The digging arm of a tracked trencher swings through 68° in two bearings, and each needs a bracket on the chassis. The bracket holds a bronze bush, 82 mm outside and 40 mm long. From the bush's axis, the chassis pad lies 130 mm away, forward and down at 45°; it faces the axis, measures 120 × 64 mm with the long side across the bush's axis, and has four 13.5 mm holes on 92 × 32 mm. The lift cylinder drives the arm rearward with 27.5 kN, half of it on each bracket, amid soil and shocks. Two per machine make 800 a year.

Each bracket takes about 14 kN, taken as level and to the rear. As the bracket stands at 45°, that splits into 9.7 kN pulling it off its pad and 9.7 kN bending it.

At 800 a year a pattern pays, and ductile iron stands shocks, so the bracket is sand cast. It parts at mid-width, with one degree of draft to each side. Only the foot, the bore and the threads are machined.

A ring of 106 mm leaves 12 mm of wall round the bush. A web 28 mm thick runs to the foot. Where they meet it is about 59 mm deep: 9.7 kN × 108 mm / 16,200 mm³ is 65 MPa, or about 71 MPa with the pull. If the web met the ring and the foot in sharp corners, those at the foot would lie where the stress is highest, and a shock could start a crack there. So 5 mm fillets run all round the web at both ends. They fit within the 6 mm step from web to ring and stay 5 mm clear of the threads.

The foot covers the whole pad and is 22 mm thick. It has four M12 threads, so the bolts come from under the pad and need no nuts.

The model, in build123d:

```python
"""Trunnion bracket. Z is the bush's axis, with 0 at mid-width; X runs from it to the foot, which on the machine is forward and down at 45 degrees."""

from functools import cache
from math import dist, radians, sin, tan
from build123d import *

SIDES = (1, -1)  # to both sides of the middle
PAD_AT = 130
PAD_SIZE = (120, 64)
PAD_BOLTS = (92, 32)
RING_D, RING_W, BUSH_D = 106, 40, 82
WEB_FILLET = 5  # where the web meets the ring and the foot


def block(xs, ys, zs, r=0, axis=Axis.Z, mode=Mode.ADD):
    """A block between the given faces, its edges along axis (all, for None) rounded."""
    solid = Solid.make_box(*(abs(b - a) for a, b in (xs, ys, zs)), Plane((min(xs), min(ys), min(zs))))
    add(solid.fillet(r, solid.edges().filter_by(axis) if axis else solid.edges()) if r else solid, mode=mode)


def peg(d, a, b):
    return Solid.make_cylinder(d / 2, dist(a, b), Plane(origin=a, z_dir=Vector(b) - Vector(a)))


def bore(d, a, b):
    add(peg(d, a, b), mode=Mode.SUBTRACT)


def bores(d, points, z0, z1):
    add([peg(d, (*p, z0), (*p, z1)) for p in points], mode=Mode.SUBTRACT)


def outline(points):
    """A flat face through corners (x, y) or (x, y, radius)."""
    corners, ends, edges = [Vector(p[:2]) for p in points], [], []
    for p, a, b, c in zip(points, corners[-1:] + corners, corners, corners[1:] + corners[:1]):
        back, on, r = (a - b).normalized(), (c - b).normalized(), p[2] if len(p) > 2 else 0
        half = radians(back.get_angle(on)) / 2
        ends.append((b + back * r / tan(half), b + on * r / tan(half), r and b + (back + on).normalized() * (r / sin(half) - r)))
    for (first, last, middle), following in zip(ends, ends[1:] + ends[:1]):
        edges += [Edge.make_three_point_arc(first, middle, last)] if middle else []
        edges += [Edge.make_line(last, following[0])] if (last - following[0]).length > 1e-6 else []
    return Face(Wire(edges))


def raised(face, z0, z1, plane=Plane.XY, mode=Mode.ADD, taper=0):
    """Extrudes a flat face from z0 to z1 off the plane."""
    face = plane.offset(z0) * (face if face.normal_at().Z * (z1 - z0) > 0 else -face)
    extrude(face, abs(z1 - z0), taper=taper, mode=mode)


def drafted(face, z0, z1, mode=Mode.ADD):
    """A cast body that narrows by a degree to both sides of the parting at z = 0."""
    for end in (z0, z1):
        raised(face, 0, end, mode=mode, taper=1)


def disc(at, d):
    return Face(Wire.make_circle(d / 2, Plane((*at, 0))))


def rectangle(xs, ys, r=0):
    return outline([(xs[0], ys[0], r), (xs[1], ys[0], r), (xs[1], ys[1], r), (xs[0], ys[1], r)])


PAD_HOLES = [(a * PAD_BOLTS[0] / 2, b * PAD_BOLTS[1] / 2) for a in SIDES for b in SIDES]


@cache
def bracket_body():
    """A quarter of the web is drawn and mirrored; its fillets end a hair inside the ring and the foot, so that the bodies join cleanly."""
    foot, ring = PAD_AT - 22, RING_D / 2 - 0.4
    with BuildPart() as body:
        raised(outline([(20, 0), (foot + 5, 0), (foot + 5, -19.5), (foot + 0.45, -19.5), (foot + 0.45, -14, WEB_FILLET), (20, -14)]), 0, -39.5, Plane.XZ)
        revolve(Plane.XZ * outline([(45, -5), (62, -5), (62, -14), (ring, -14, WEB_FILLET), (ring, -19.5), (45, -19.5)]), Axis.Z, revolution_arc=48)
        side = [(14.25, 60), (36.6, 37.65, WEB_FILLET + 0.35), (foot + 0.4, 29.04, WEB_FILLET + 0.35), (foot + 0.4, 60)]  # the sand beside the web, at z = -20
        raised(outline(side), -20, 1, mode=Mode.SUBTRACT, taper=1)
        mirror(about=Plane.XZ)
        mirror(about=Plane.XY)
        drafted(disc((0, 0), RING_D), -RING_W / 2, RING_W / 2)
        drafted(rectangle((foot, PAD_AT + 1), (-PAD_SIZE[0] / 2, PAD_SIZE[0] / 2), 4), -PAD_SIZE[1] / 2, PAD_SIZE[1] / 2)
    return body.part


with BuildPart() as bracket:
    add(bracket_body())
    block((PAD_AT, PAD_AT + 5), (-80, 80), (-50, 50), mode=Mode.SUBTRACT)
    bores(BUSH_D, [(0, 0)], -RING_W, RING_W)
    for y, z in PAD_HOLES:
        bore(12, (PAD_AT, y, z), (PAD_AT - 24, y, z))

result = bracket.part
```
